The left armrest of a chair scale must swing back 100° about a cross axis under the seat, so that a patient can slide in from a bed. Measure from the chair's middle, the pivot axis and the floor; left is as seen from in front of the chair, so it is the patient's right. The axis is at z 453. Bushes with a 25.4 mm bore hold the arm from 100 to 164 mm left of the middle, and between them, at 132 mm, a stop lever with a 25.3 mm bore is welded to it. A handle tube fills the space up to 68 mm. The pad's seat is a groove for a 25 mm tube, its centre line level at z 677, 270 mm left, from 205 to 353 mm ahead of the axis; it has two pegs just under 8 mm thick, 30 and 118 mm from its front end, each with a 3.5 mm screw from below. The patient pushes down with 750 N, 280 mm ahead of the axis. 3,000 a year, indoors.

One bent tube can be axle, upright and armrest, with no joint between them. The bushes fix its diameter at 25 mm.

The push twists and bends it by 750 x 280 = 210 N·m. With a 3 mm wall the section modulus is 1,022 mm³, so the lower bend sees 206 MPa. S355 steel yields at 355, which leaves a factor of 1.7.

Both bends have a radius of 55 mm, a little over two diameters, so that one tool bends them without flattening. The lower leg stays straight to about 200 mm from the middle, past the outer bush, and ends at 90 mm, clear of the handle tube. The top leg is straight under the whole pad.

The pegs drop through 8.5 mm holes in the upper wall, and the screws come through 4 mm holes in the lower one. There is no hole at the bushes or the lever, where the twist is greatest. The tube is CNC bent, and powder coated only after the lever is welded on.

CAD program (OpenSCAD, mm):

```openscad
// Left arm. x is measured from the chair's middle, negative to the left as seen from the front, and z from the floor; y runs rearward, with the pivot axis at y 150.

$fn = 96;

AXIS_Y = 150;
AXIS_Z = 453;
ARM_D = 25;
ARM_BEND = 55;
ARM_WALL = 3;
ARM_X = 270;
ARM_Z = 677;
ARM_END = -203;
ARM_PATH = [[90, AXIS_Y, AXIS_Z], [252, AXIS_Y, AXIS_Z], [ARM_X, 50, ARM_Z], [ARM_X, ARM_END, ARM_Z]];
PAD_SCREWS = [30, 118];
PAD_SPIGOT = 8;

side = -1;
eps = 0.01;

function unit(v) = v / norm(v);

// v turned about a unit axis through the origin
function turn(v, axis, a) =
    v * cos(a) + cross(axis, v) * sin(a) + axis * (axis * v) * (1 - cos(a));

function bend_axis(ways, i) = unit(cross(ways[i - 1], ways[i]));
function bend_angle(ways, i) = acos(ways[i - 1] * ways[i]);

// direction of the section's first point after bend i, carried along without twist
function section_normal(ways, i) =
    i == 0 ? bend_axis(ways, 1)
           : turn(section_normal(ways, i - 1), bend_axis(ways, i), bend_angle(ways, i));

// sections along the path, each as [centre, direction, normal]
function bent_sections(path, radius, extra) =
    let (
        last = len(path) - 1,
        ways = [for (i = [0 : last - 1]) unit(path[i + 1] - path[i])]
    )
    [
        [path[0] - ways[0] * extra, ways[0], section_normal(ways, 0)],
        for (i = [1 : last - 1])
            let (
                way_in = ways[i - 1],
                axis = bend_axis(ways, i),
                angle = bend_angle(ways, i),
                normal = section_normal(ways, i - 1),
                setback = radius * tan(angle / 2),
                bend_start = path[i] - way_in * setback,
                centre = bend_start + cross(axis, way_in) * radius,
                steps = ceil(angle)
            )
            for (s = [0 : steps])
                let (a = angle * s / steps)
                [
                    centre + turn(bend_start - centre, axis, a),
                    turn(way_in, axis, a),
                    turn(normal, axis, a)
                ],
        [path[last] + ways[last - 1] * extra, ways[last - 1], section_normal(ways, last - 1)]
    ];

// solid round bar along the path, longer by extra at both ends
module bent_rod(path, d, radius, extra = 0) {
    sections = bent_sections(path, radius, extra);
    n = $fn;
    end = (len(sections) - 1) * n;

    points = [
        for (s = sections, j = [0 : n - 1])
            let (t = 360 * j / n)
            s[0] + (s[2] * cos(t) + cross(s[1], s[2]) * sin(t)) * d / 2
    ];
    faces = [
        [for (j = [0 : n - 1]) j],
        for (i = [0 : len(sections) - 2], j = [0 : n - 1])
            let (
                a = i * n + j,
                b = i * n + (j + 1) % n
            )
            each [[a, a + n, b + n], [a, b + n, b]],
        [for (j = [n - 1 : -1 : 0]) end + j]
    ];

    polyhedron(points = points, faces = faces, convexity = 6);
}

module bent_tube(path, d, wall, radius) {
    difference() {
        bent_rod(path, d, radius);
        bent_rod(path, d - 2 * wall, radius, extra = eps);
    }
}

function sided(path, side) = [for (p = path) [side * p[0], p[1], p[2]]];

module spigot_hole() {
    cylinder(d = PAD_SPIGOT + 0.5, h = ARM_D);
}

module screw_hole() {
    translate([0, 0, -ARM_D])
        cylinder(d = 4, h = ARM_D + eps);
}

difference() {
    bent_tube(sided(ARM_PATH, side), ARM_D, ARM_WALL, ARM_BEND);

    for (y = PAD_SCREWS)
        translate([side * ARM_X, ARM_END + y, ARM_Z]) {
            spigot_hole();
            screw_hole();
        }
}
```
